Please design the removable front cover of a spraying drone; it keeps rain and mist off the electronics. Datum: x across, y rearward from the craft's centre, z up from the ground.

Inside are frame plates, ±157 wide from z = 267 to 313 and reaching forward to y = -284, and receivers up to z = 368 at y = -281.

It screws to side beams with outer faces at x = ±157, by M3 threads at z = 290, y = -136 and -86. A 30 mm arm tube leaves each side at z = 290, crossing x = ±160 at y = -216, 40° forward of square. Below it comes a 20 mm skid leg, crossing x = ±160 at y = -233, z = 250, where it bends forward and down. The cover must come off with the arms in place.

Its rear rests on a foam-edged wall at y = -152.5, whose wings turn 49° rearward at x = ±83. The wall's top is at z = 399 in the middle and 319 at x = ±156. The tank begins at y = -145.

Two glued inserts, 39 × 54 × 1 mm, dress the nose. 1,000 a year.

Everything follows from the way the cover leaves, both the craft and its mould: forward and 30° upward. I mould it in ABS, 2.2 mm thick, and paint it.

Each arm sits in a notch open at the bottom. The notch rises to z = 308, 3 mm above the tube. The skid leg passes through it too, and clears its front edge at y = -244 by a little under 2 mm. Behind the tube its upper edge falls at about 27°, close to the pull, so the cover slides off over the arm.

The flanks lean in by 2°. At screw height their inner face is 2.1 mm outside the beams, and ribs 9 mm wide fill that gap so that the screws do not draw the wall in. The ribs run on along the pull with 1° of draft, so they make no undercut. Shallow 7 mm seats give the screw heads a flat. Seats and screw holes lie across the pull, so they are drilled and spot-faced in a jig after moulding.

The roof follows the receivers and then the wall behind, and the rear edge is cut to the wall's 49° wings. The inserts lie in recesses 4 mm deep on flat cheeks beside the nose.

CAD program (build123d, mm):

```python
"""Canopy."""

import functools
import math
from build123d import *

ARM_Z = 290
M3_CLEAR = 3.4
FRAME_X = 157
BEAM_W = 10
BEAM_X = FRAME_X - BEAM_W / 2
CANOPY_T, CANOPY_X, CANOPY_LEAN = 2.2, 161.3, 2  # half width at the arms' height
CANOPY_PULL = 30  # it leaves its mould forward and so many degrees upward
NOSE_Z, NOSE_Y, NOSE_CORNER, CHEEK_ANGLE, NOSE_RAKE = 319, -353, (100, -326), 37, 23
ROOF_ROWS = [(-364, 304, (104, 272), (108, 269), (162, 236), (176, 216)), (-326, 349, (100, 319), (104, 316), (160, 279), (174, 257)), (-281, 379, (96, 359), (102, 352), (157, 317), (172, 291)),
             (-215, 398, (89, 380), (98, 370), (149, 338), (168, 304)), (-145, 405, (81, 388), (93, 376), (143, 344), (166, 307)), (-55, 409, (73, 396), (88, 382), (137, 350), (166, 308))]
TAIL_X, TAIL_Y, TAIL_ANGLE = 82, -150, 49
CANOPY_TAIL = [(0, TAIL_Y), (TAIL_X, TAIL_Y), (180, TAIL_Y + (180 - TAIL_X) * math.tan(math.radians(TAIL_ANGLE)))]  # rear edge, seen from above
CANOPY_CHIN = [(0, 213), (72, 216), (95, 208), (117, 213), (180, 274)]  # lower edge, seen from the nose
ARM_NOTCH = [(-244, 190), (-244, 308), (-190, 308), (-134, 279), (-40, 279), (-40, 190)]
CANOPY_SCREWS, SCREW_SEAT_D, SCREW_SEAT_X = (-136, -86), 7, CANOPY_X - 0.3
RIB_W, RIB_L, RIB_DRAFT = 9, 110, 1
WINDOW_RIM = [(22, -10), (70, -10), (79, -55), (39, -88)]  # on the cheek, from its upper inner corner
WINDOW_FLOOR = [(29, -17), (63, -17), (70, -50), (43, -73)]
WINDOW_DEPTH = 4
SIDES = (-1, 1)


def tan(degrees):
    return math.tan(math.radians(degrees))


def polar(r, degrees):
    return r * math.cos(math.radians(degrees)), r * math.sin(math.radians(degrees))


def whole(half):
    """A symmetric outline from its right half, without the points that only split a straight edge."""
    ring = [*half, *((-x, y) for x, y in reversed(half) if x)]
    return [p for a, p, b in zip(ring[-1:] + ring, ring, ring[1:] + ring) if p[0] or not a[1] == p[1] == b[1]]


def outline(points, radius=0, inset=0):
    """A closed outline with its corners rounded, drawn in by inset."""
    if sum(a[0] * b[1] - a[1] * b[0] for a, b in zip(points, points[1:] + points)) < 0:
        points = points[::-1]
    with BuildSketch() as sketch:
        Polygon(*points, align=None)
        if inset:
            offset(amount=-inset, kind=Kind.INTERSECTION)
        if radius:
            fillet(sketch.vertices(), radius)
    return sketch.sketch


def pin(d, start, end):
    """A cylinder between two points."""
    run = Vector(end) - Vector(start)
    return Solid.make_cylinder(d / 2, run.length, Plane(start, z_dir=run))


def cheek_plane(side=1):
    """On the flat cheek, from its upper inner corner: x runs outward, y up the rake."""
    along, down = Vector(*polar(1, CHEEK_ANGLE), 0), Vector(0, tan(NOSE_RAKE), -1)
    normal, corner = down.cross(along).normalized() * -1, Vector(*NOSE_CORNER, NOSE_Z)
    normal = normal if normal.Y < 0 else -normal
    flip = lambda v: Vector(side * v.X, v.Y, v.Z)
    return Plane(flip(corner), x_dir=flip(along), z_dir=flip(normal) * side)


def roof_section(row, wall):
    y, crown, *marks = row
    squeeze, back, drop = 1 - wall / 300, 0.4 * wall, 1.05 * wall
    right = [(x * squeeze, z - drop) for x, z in marks]
    right.append((right[-1][0], 60))
    left = [(-x, z) for x, z in right]
    with BuildSketch(Plane.XZ.offset(-y - back)) as section:
        with BuildLine():
            ThreePointArc(left[0], (0, crown - drop), right[0])
            Polyline(*right, *reversed(left))
        make_face()
    return section.sketch


@functools.cache
def canopy_body(wall=0):
    """The solid under the canopy's outer face or, with wall, under its inner one."""
    x, y = NOSE_CORNER
    rake, inset, rise = Vector(0, tan(NOSE_RAKE), -1), wall / math.cos(math.radians(NOSE_RAKE)), 130
    with BuildSketch() as nose:
        with BuildLine():
            far = Vector(x, y) + Vector(*polar(140, CHEEK_ANGLE))
            ThreePointArc((-x, y), (0, NOSE_Y), (x, y))
            Polyline((x, y), far, (far.X, 100), (-far.X, 100), (-far.X, far.Y), (-x, y))
        make_face()
        if wall:
            offset(amount=-inset, kind=Kind.INTERSECTION)
    flank = [(CANOPY_X - wall - (z - ARM_Z) * tan(CANOPY_LEAN), z) for z in (100, 440)]
    with BuildPart() as part:
        loft([roof_section(row, wall) for row in ROOF_ROWS])
        extrude(Pos(Vector(0, 0, NOSE_Z) - rake * rise) * nose.sketch, amount=3 * rise * rake.length, dir=rake.normalized(), mode=Mode.INTERSECT)
        extrude(Plane.XZ * outline(whole(flank)), amount=400, mode=Mode.INTERSECT)
        for side in SIDES:
            plane, grow = cheek_plane(side), 0.3 * wall
            lip = [(a + (a - c) / 4, b + (b - d) / 4) for (a, b), (c, d) in zip(WINDOW_RIM, WINDOW_FLOOR)]
            loft([plane.offset(side * (h - wall)) * outline(points, 0, -grow) for h, points in ((WINDOW_DEPTH / 4, lip), (-WINDOW_DEPTH, WINDOW_FLOOR))], ruled=True, mode=Mode.SUBTRACT)
    return part.part


@functools.cache
def canopy_extent():
    """All that lies ahead of the canopy's rear edge and above its lower one."""
    with BuildPart() as part:
        extrude(outline(whole([*CANOPY_TAIL, (CANOPY_TAIL[-1][0], -600)])), amount=600)
        extrude(Plane.XZ * outline(whole([*CANOPY_CHIN, (CANOPY_CHIN[-1][0], 600)])), amount=600, mode=Mode.INTERSECT)
        extrude(Plane.YZ * outline(ARM_NOTCH), amount=200, both=True, mode=Mode.SUBTRACT)
    return part.part


@functools.cache
def canopy_pads():
    """Ribs that seat on the side beams, drawn out along the pull."""
    far = RIB_W / 2 + RIB_L * tan(RIB_DRAFT)
    with BuildPart() as part:
        for side in SIDES:
            with BuildSketch(Plane.YZ.offset(side * (BEAM_X + BEAM_W / 2))):
                with Locations(*(Location((y, ARM_Z), 180 - CANOPY_PULL) for y in CANOPY_SCREWS)):
                    Circle(RIB_W / 2)
                    Polygon((0, -RIB_W / 2), (RIB_L, -far), (RIB_L, far), (0, RIB_W / 2), align=None)
            extrude(amount=side * 3)
        add(canopy_body(CANOPY_T / 2), mode=Mode.INTERSECT)
    return part.part


def canopy_screw_cuts():
    return [pin(d, (s * x, y, ARM_Z), (s * (CANOPY_X + 5), y, ARM_Z)) for s in SIDES for y in CANOPY_SCREWS for d, x in ((M3_CLEAR, BEAM_X), (SCREW_SEAT_D, SCREW_SEAT_X))]


with BuildPart() as part:
    add(canopy_body())
    add(canopy_extent(), mode=Mode.INTERSECT)
    add(canopy_body(CANOPY_T), mode=Mode.SUBTRACT)
    add(canopy_pads())
    add(canopy_screw_cuts(), mode=Mode.SUBTRACT)

result = part.part
```
